A cargo drone carries its battery packs strapped to a flat deck. This pad, one of four in the outer areas of the deck, keeps the packs off the screw heads and stops them from sliding.

Positions are from the deck's centre, x to the side and y to the tail, for the quarter with positive x and y:
- A cable window ends at x = 81, for y up to 44. It must stay open.
- A strap slot starts at x = 109, for y up to 58.
- Screw heads of 5.7 mm diameter stand at (93, 0), (65, 65) and (105, 65).
- A bolt head, 9.5 mm across and 2.75 mm high, stands at (85.6, 85.6).
- The other quarters are mirror images; one shape should serve all.
- Load: up to 50 N a pad in a hard climb.
- Outdoor use, dry, -10 to 40 °C.
- 1,200 a year.

The pad has to grip, give a little and fill an odd space between openings and screw heads. Foam sheet does this, and a simple steel-rule die cuts the outline in one stroke.

The outline has five corners. Its long sides lie at x = 85 and x = 105, which leaves 4 mm to the window and 4 mm to the strap slot. The slanted ends pass the screw heads at (93, 0) and (105, 65) with about 7 and 3 mm to spare. That leaves an area of 1,160 mm², so 50 N gives 43 kPa, a load for a firm foam.

The thickness is 5 mm. The highest bolt head is 2.75 mm, so the foam can lose 2 mm under the straps before a pack touches metal. All corners have a 1 mm radius. Both faces are flat and alike, so the pad can be turned over for the mirrored quarters.

CAD program (build123d, mm):

```python
"""Long pad."""

from build123d import *

PAD_T, PAD_CORNER = 5, 1
LONG_PAD = [(79, 75), (85, 48), (85, 16), (105, 4), (105, 58)]


def outline(corners, radius=0):
    """A flat outline through corners (x, y) or (x, y, radius), with its corners rounded."""
    points = [c[:2] for c in corners]
    if sum(a[0] * b[1] - a[1] * b[0] for a, b in zip(points, points[1:] + points[:1])) < 0:
        points.reverse()
    with BuildSketch(mode=Mode.PRIVATE) as flat:
        Polygon(*points, align=None)
        for corner in corners:
            if r := corner[2] if len(corner) > 2 else radius:
                fillet(flat.vertices().sort_by_distance((*corner[:2], 0))[0], r)
    return flat.sketch


corners = LONG_PAD

with BuildPart() as pad:
    extrude(outline(corners, PAD_CORNER), amount=PAD_T, dir=(0, 0, 1))

result = pad.part
```
